- Printed face round the display of a wall-mounted energy meter, seen through a clear window. It must come off and go back without tools.
- Datum: lower left corner of the 120 x 82.5 mm window opening, x right, y up. From straight ahead, no edge of the sheet may show. The opening's corners are rounded, to 8 mm at the bottom and 3 mm at the top.
- It lies on a flat frame. Four hooks hold its sides, at y 16.5 and 66.5. Their upright faces stand at x -2.2 and 122.2; their lips reach 1.4 mm inward, 0.6 mm above the frame.
- Display: 81 x 40 mm visible, centred at (53.5, 45.5). The frame's own opening is 82 x 41 mm and should be hidden.
- Three 5 mm lamps at x 13.5, 34 and 54.5, y 13.5; their domes rise 0.3 mm above the frame.
- Infrared filter, 26 x 13 mm with round ends, at (81.5, 13.5), standing 1.4 mm above the frame.
- Indoors, behind the window. 50,000 a year.

Polycarbonate film, 0.5 mm thick, takes print and is die cut. It fits the 0.6 mm under the hooks and is springy enough to be bowed into them.

- **Width:** 124 mm leaves 0.2 mm to each hook's upright and puts about 1.2 mm under each lip. With one side pushed home, the other must draw in by 1 mm. A bow of √(3 x 124 x 1 / 8), about 7 mm, does that.
- **Outline:** 124 x 86.5 mm runs 2 mm past the window opening on every side, which hides the edges from straight ahead. Its corners, rounded to 10 mm at the bottom and 8 mm at the top, still pass the opening's by 2 mm and about 0.75 mm.
- **Display opening:** 81 x 40 mm, so the film covers the frame's edge by 0.5 mm all round.
- **Lamp holes:** 5 mm. Without them the domes would lift the film by 0.3 mm.
- **Filter slot:** 26.5 x 13.5 mm, 0.25 mm clear all round. The hooks hold only the sides, so the filter keeps the film from sliding up or down.

CAD program (FreeCAD, mm):

```python
"""Upper nameplate.

x and y start at the middle of the meter's foot, so the brief's datum lies at (-65.5, 125.5).
The sheet's back is at z = 0.
"""

import FreeCAD as App
import Part
from FreeCAD import Vector

WINDOW = (-65.5, 54.5, 125.5, 208)
LCD_AT = (-12, 171)
LCD_VIEW = (81, 40)
PORT_AT = (16, 139)
FILTER = (26, 13)
LAMPS = [(-52 + 20.5 * k, PORT_AT[1]) for k in range(3)]
PLATE_T = 0.5


def uprights(shape):
    """The edges through the plate's thickness."""
    return [e for e in shape.Edges if abs(e.CenterOfMass.z - PLATE_T / 2) < 1e-6]


def span(x0, x1, y0, y1, r=0, grow=0):
    """A rectangle by its edges."""
    box = Part.makeBox(x1 - x0 + 2 * grow, y1 - y0 + 2 * grow, PLATE_T,
                       Vector(x0 - grow, y0 - grow, 0))
    return box.makeFillet(r, uprights(box)) if r else box


def window_outline(grow):
    plan = span(*WINDOW, grow=grow)
    middle = (WINDOW[2] + WINDOW[3]) / 2
    plan = plan.makeFillet(8 + grow, [e for e in uprights(plan) if e.CenterOfMass.y < middle])
    return plan.makeFillet(3 + max(grow, 2.5 * grow),
                           [e for e in uprights(plan) if e.CenterOfMass.y > middle])


def slot(at, length, width):
    """A slot along X by its overall size."""
    x, y = at
    r = width / 2
    d = length / 2 - r
    a, b = Vector(x - d, y - r, 0), Vector(x + d, y - r, 0)
    c, e = Vector(x + d, y + r, 0), Vector(x - d, y + r, 0)
    wire = Part.Wire([
        Part.LineSegment(a, b).toShape(),
        Part.Arc(b, Vector(x + d + r, y, 0), c).toShape(),
        Part.LineSegment(c, e).toShape(),
        Part.Arc(e, Vector(x - d - r, y, 0), a).toShape(),
    ])
    return Part.Face(wire).extrude(Vector(0, 0, PLATE_T))


lcd = span(LCD_AT[0] - LCD_VIEW[0] / 2, LCD_AT[0] + LCD_VIEW[0] / 2,
           LCD_AT[1] - LCD_VIEW[1] / 2, LCD_AT[1] + LCD_VIEW[1] / 2, r=0.5)
lamps = [Part.makeCylinder(2.5, PLATE_T, Vector(x, y, 0)) for x, y in LAMPS]
port = slot(PORT_AT, FILTER[0] + 0.5, FILTER[1] + 0.5)

plate = window_outline(2)
for opening in [lcd, *lamps, port]:
    plate = plate.cut(opening)

result = plate
Part.show(result)
```
